Four pads keep a quadcopter's battery from sliding in its plastic tray while a strap pulls it down. The battery weighs 900 g and is 73 mm wide and 130 long, with its underside rounded by 10.3 mm at both ends; from its middle, the pads' centres are 17 mm to each side, 56 mm forward and 44 mm aft. Rainwater must be able to run out beneath the battery, a hatch seal 36 mm across, centred 21.5 mm to the right of the battery's middle and 32 mm forward of it, stands 1.2 mm above the tray's floor, gusts can triple the battery's weight, and the air is at −20 to 45 °C. With 150 aircraft a year, 600 pads are needed.

Grip and a gap are all that is asked, and a flat piece of rubber gives both. At 2 mm thick it lifts the battery 0.8 mm clear of the hatch seal and leaves water a way out. EPDM stays soft at −20 °C and stands weather.

Each pad is 24 x 10 mm with its long side across the battery. The front pads lie partly under the battery's rounded end, so only about 3.5 mm of their length bears at first, or 77 mm² without the rounded corners. Three times the battery's weight puts about 6 N on each of them, and a strap drawn to 50 N on each side would add about 22 N. Together that is 0.36 MPa, which dents the rubber by some 0.2 mm, and the battery still clears the seal by 0.6 mm.

The hatch seal sets the length of 10 mm: its rim reaches 50 mm forward of the battery's middle. A right front pad 14 mm long would have its rear edge at 49 mm, overlap the rim by 1 mm and fail to lie flat. At 10 mm long its rear edge lies at 51 mm, which clears the rim by 1 mm. All four pads are alike, so that any of them fits any place.

The corners are rounded by 4 mm, since a square corner is where a glued pad starts to peel. Cut from sheet and stuck down, a worn pad is easily replaced.

The model, in build123d:

```python
"""Battery pad."""

from build123d import *

PAD_T = 2
PAD_SIZE = (24, 10)  # across and along the battery; the length clears the hatch seal's rim by 1
PAD_CORNER = 4


def block(x, y, z, mode=Mode.ADD, corner=0):
    """A box between the given limits, with its upright edges rounded."""
    with BuildSketch(Plane.XY.offset(min(z))) as plan:
        with Locations((sum(x) / 2, sum(y) / 2)):
            size = abs(x[1] - x[0]), abs(y[1] - y[0])
            RectangleRounded(*size, corner) if corner else Rectangle(*size)
    extrude(plan.sketch, abs(z[1] - z[0]), mode=mode)


def about(size, middle=0):
    return middle - size / 2, middle + size / 2


with BuildPart() as pad:
    block(about(PAD_SIZE[0]), about(PAD_SIZE[1]), (0, PAD_T), corner=PAD_CORNER)

result = pad.part
```
